Both spindles need their rear bearing held in the back of the headstock; that makes 80 housings a year. Measure from the spindle's axis and the headstock's rear face, outward positive.

- Headstock bore: 240 mm, with six M10 threads round it on 266 mm, two of them level with the axis.
- Roller bearing: 125 mm outside, from 10 to 44 mm. It carries no end load. Allow 2.5 kN radially, from a 4 kN cut 295 mm ahead of the front bearing, with the bearings 472 mm apart.
- Locknut behind it: plain rim, 100 mm in diameter, from 44 to 66 mm. An encoder ring starts at 70 mm.
- Grease retainer on the spindle: 124 mm, from −7 to 6 mm.
- Motor's cooling jacket: ends at −8 mm, four M6 threads on 225 mm, at 45° to the upright; it passes on 143 N m.
- Brake caliper: seat at 25 mm, two M8 bolts 44 mm apart, 134 mm above the axis; 400 N m.
- Encoder's sensor: seat at 25 mm, two M6 screws 20 mm apart, one above the other, 95 mm to the left of the axis, seen from behind.
- Stay of the chuck cylinder's oil union: seat at 25 mm, two M6 screws 24 mm apart, 112 mm below the axis.

The spindle turns at 5,000 rpm. Grease must stay in, be renewable from outside, and the motor's leads must get out.

One flanged ring can hold the bearing, the motor's jacket and the brake. Its 8 mm spigot fits the headstock's bore, and the bearing seat, 124.98 mm, is ground true to that spigot. The bearing rests on a shoulder at one side only, since it carries no end load and the spindle must be free to grow.

Behind the shoulder a lip surrounds the locknut with a gap of 0.5 mm and two grooves. It keeps grease in without a rubbing seal, which would run hot at 5,000 rpm. The lip ends at 64 mm, 6 mm short of the encoder ring. A plugged 7 mm drilling brings fresh grease in between bearing and retainer.

The flange is 292 mm in diameter and 25 mm thick. The caliper's threads leave only about 6 mm of metal to its rim, so it is ductile iron; grey iron could crack there. Casting on one core saves turning away most of a solid round. A 24 mm hole lets the leads out.

CAD program (OpenSCAD, mm):

```openscad
// Rear bearing housing. Its grooved lip is a labyrinth round the locknut's plain rim; a plugged drilling takes fresh grease to the rollers.
// The origin is on the spindle's axis at its nose: the headstock's rear face lies at Z = -520, outward is -Z, and Y points up from the headstock's foot.

$fn = 96;
eps = 0.1;

PLATE = 3;
PRESS = 0.02;
LEAD_IN = 1;
HEADSTOCK_Z = [-520, -142];
JACKET = 240;
STATOR = 210;
REAR_SEAT = [80, 125];
REAR_ROLLER_Z = -564;
REAR_COVER_Z = -545;
JACKET_END_Z = HEADSTOCK_Z[0] + 8;
// gap seals before and behind the rear bearing
SEAL_GAP = 0.5;
REAR_LIP_Z = -584;
RETAINER_Z = [-526, -513];
GREASE_ANGLE = 110;
LEADS_PLACE = [89, 150];  // radius, angle
REAR_LOCKNUT = 100;       // outside diameter

// by thread diameter
PITCH = [[6, 1], [8, 1.25]];
CLEARANCE = [[6, 6.6], [10, 11]];
COUNTERBORE = [[6, 11], [10, 18]];

JACKET_TURN = 45;  // the jacket's four threads lie at 45 degrees to the upright

OIL_PORT_D = 8;
OIL_PORT_DEPTH = 8;
GREASE_D = 7;
LEADS_D = 24;

REAR_FLANGE = 292;
REAR_LIP = REAR_LOCKNUT + 2 * SEAL_GAP;
REAR_HUB = 150;


module ring_of(d, count, start = 0) {
    for (k = [0 : count - 1])
        rotate(start + 360 * k / count) translate([d / 2, 0, 0]) children();
}

// Clearance hole, counterbored where the head is sunk; the head seats at z = 0 and the screw points up.
module drill(d, grip, sunk = 0) {
    translate([0, 0, -eps]) cylinder(d = lookup(d, CLEARANCE), h = grip + 2 * eps);
    if (sunk > 0)
        translate([0, 0, -sunk - eps]) cylinder(d = lookup(d, COUNTERBORE), h = sunk + eps);
}

// Tapped hole up from a face at z = 0: the thread runs two pitches past the screw, and the drill two more.
module tap(d, length, grip) {
    pitch = lookup(d, PITCH);
    core = d - pitch;
    end = length - grip + 2 * pitch;
    floor_z = end + 2 * pitch;
    rotate_extrude()
        polygon([
            [0, -1], [d / 2, -1], [d / 2, end], [core / 2, end],
            [core / 2, floor_z], [0, floor_z + 0.3 * core]
        ]);
}

// A turned groove from the diameter at its mouth to that of its root.
module groove(mouth, root, middle, half) {
    rotate_extrude($fn = 288)
        translate([(mouth - 1) / 2, middle - half])
            square([(root - mouth + 1) / 2, 2 * half]);
}

module rear_housing_section() {
    c = LEAD_IN;
    hub = REAR_HUB / 2;
    flange = REAR_FLANGE / 2;
    spigot = (JACKET - PRESS) / 2;
    seat = (REAR_SEAT[1] - PRESS) / 2;
    shoulder = 114 / 2;
    lip = REAR_LIP / 2;
    polygon([
        // outside, upwards
        [hub - c, REAR_LIP_Z], [hub, REAR_LIP_Z + c],
        [hub, REAR_COVER_Z],
        [flange - c, REAR_COVER_Z], [flange, REAR_COVER_Z + c],
        [flange, HEADSTOCK_Z[0] - c], [flange - c, HEADSTOCK_Z[0]],
        [spigot, HEADSTOCK_Z[0]],
        [spigot, JACKET_END_Z - c], [spigot - c, JACKET_END_Z],
        // inside, downwards
        [seat + c, JACKET_END_Z], [seat, JACKET_END_Z - c],
        [seat, REAR_ROLLER_Z],
        [shoulder + c, REAR_ROLLER_Z], [shoulder, REAR_ROLLER_Z - c],
        [shoulder, REAR_ROLLER_Z - 3],
        [lip + c, REAR_ROLLER_Z - 3], [lip, REAR_ROLLER_Z - 3 - c],
        [lip, REAR_LIP_Z + c], [lip + c, REAR_LIP_Z]
    ]);
}

module rear_housing_holes() {
    // screws into the headstock
    translate([0, 0, HEADSTOCK_Z[0] - 14])
        ring_of(266, 6) drill(10, 14, 11);

    translate([0, 0, REAR_COVER_Z]) {
        // jacket screws
        ring_of((JACKET + STATOR) / 2, 4, JACKET_TURN)
            drill(6, JACKET_END_Z - REAR_COVER_Z);

        // caliper screws
        for (x = [-22, 22]) translate([x, 134, 0]) tap(8, 100, 87);

        // sensor screws
        for (y = [-10, 10]) translate([95, y, 0]) tap(6, 20, 10);

        // stay screws
        for (x = [-12, 12]) translate([x, -112, 0]) tap(6, 12, PLATE);

        // for the stator's leads
        rotate(LEADS_PLACE[1]) translate([LEADS_PLACE[0], 0, -eps])
            cylinder(d = LEADS_D, h = JACKET_END_Z - REAR_COVER_Z + 1 + eps);
    }
}

module rear_grease_way() {
    inner = (REAR_SEAT[1] - 2) / 2;
    outer = REAR_FLANGE / 2;
    translate([0, 0, RETAINER_Z[0] - 2.5]) rotate(GREASE_ANGLE) rotate([0, 90, 0]) {
        translate([0, 0, inner])
            cylinder(d = GREASE_D, h = outer - inner + eps);
        translate([0, 0, outer - OIL_PORT_DEPTH])
            cylinder(d = OIL_PORT_D, h = OIL_PORT_DEPTH + eps);
    }
}

difference() {
    rotate_extrude($fn = 288) rear_housing_section();
    rear_housing_holes();
    for (z = [5.5, 11.5]) groove(REAR_LIP, REAR_LIP + 5, REAR_LIP_Z + z, 1.5);
    rear_grease_way();
}
```
